Background: the lifting arm of a 5 t floor jack turns through 76° on a steel shaft held in the frame. The hub is the arm's bearing on that shaft.

Requirements, from the shaft's axis and the arm's middle plane:
- The shaft is 29.8 mm in diameter, hardened and ground. Its seats in the frame begin 66 mm either side of the middle.
- Two 15 mm S355 cheeks, with inner faces 23 mm from the middle, are welded on. Their holes will be cut to suit the hub. A deck plate is welded along its top.
- Two links swing beside the hub's ends, 50.5 to 65.5 mm from the middle. Their eyes come to 27 mm from the shaft's axis.
- The greatest load, with the full 5 t at the saddle's front edge, is 300 kN across the shaft, half to each side, during slow swings.
- Wet and gritty surroundings. The bearing must take fresh grease through an M6 nipple that can be reached between the cheeks.
- 600 are needed a year.

The shaft should be sheared rather than bent, so the hub runs almost from seat to seat: 130 mm long, with 1 mm free at each end. Stopping at the cheeks' outer faces would leave 28 mm of bare shaft each side, and 150 kN there would bend it to about 1,600 MPa.

The hub is S690 tube, sawn to length. It is welded to the S355 cheeks and to the deck plate with preheat, against cracks, and with low heat input, so that the tube stays strong beside the welds. The bore is 30 mm, reamed after welding because the heat distorts it. The mean pressure on the shaft is 300,000 / (30 × 130) = 77 MPa, but the shaft bends away from the hub's middle and bears mostly near its ends, at several times that. That is high for plain steel, and relies on slow swings and fresh grease.

The outside is 52 mm, a wall of 11 mm. At worst the hub's two ends take the whole load, and 150 kN acting 34.5 mm outside the middle of each cheek bends the hub to about 420 MPa. S355 would yield at 355 MPa, and the links leave no room for a larger tube, hence the S690, which yields at 690 MPa. A radial M6 hole for the grease nipple is at mid-length, in the gap between the cheeks.

The part in FreeCAD (millimetres):

```python
"""Hub."""

import FreeCAD as App
import Part
from FreeCAD import Vector

ROOM = 1
M6 = (6, 1)  # diameter and pitch of the grease nipple, which goes in with locking compound
INSIDE = 74
SHAFT_D = 30
DOUBLER_T = 8
HUB_Y = INSIDE - DOUBLER_T - ROOM
HUB_D = 52  # S690 tube; S355 of this size would yield

bottom = Vector(0, 0, -HUB_Y)
hub = Part.makeCylinder(HUB_D / 2, 2 * HUB_Y, bottom)
hub = hub.cut(Part.makeCylinder(SHAFT_D / 2, 2 * HUB_Y, bottom))
hub = hub.cut(Part.makeCylinder(M6[0] / 2, HUB_D, Vector(0, 0, 0), Vector(0, -1, 0)))  # for the grease nipple

result = hub
Part.show(result)
```
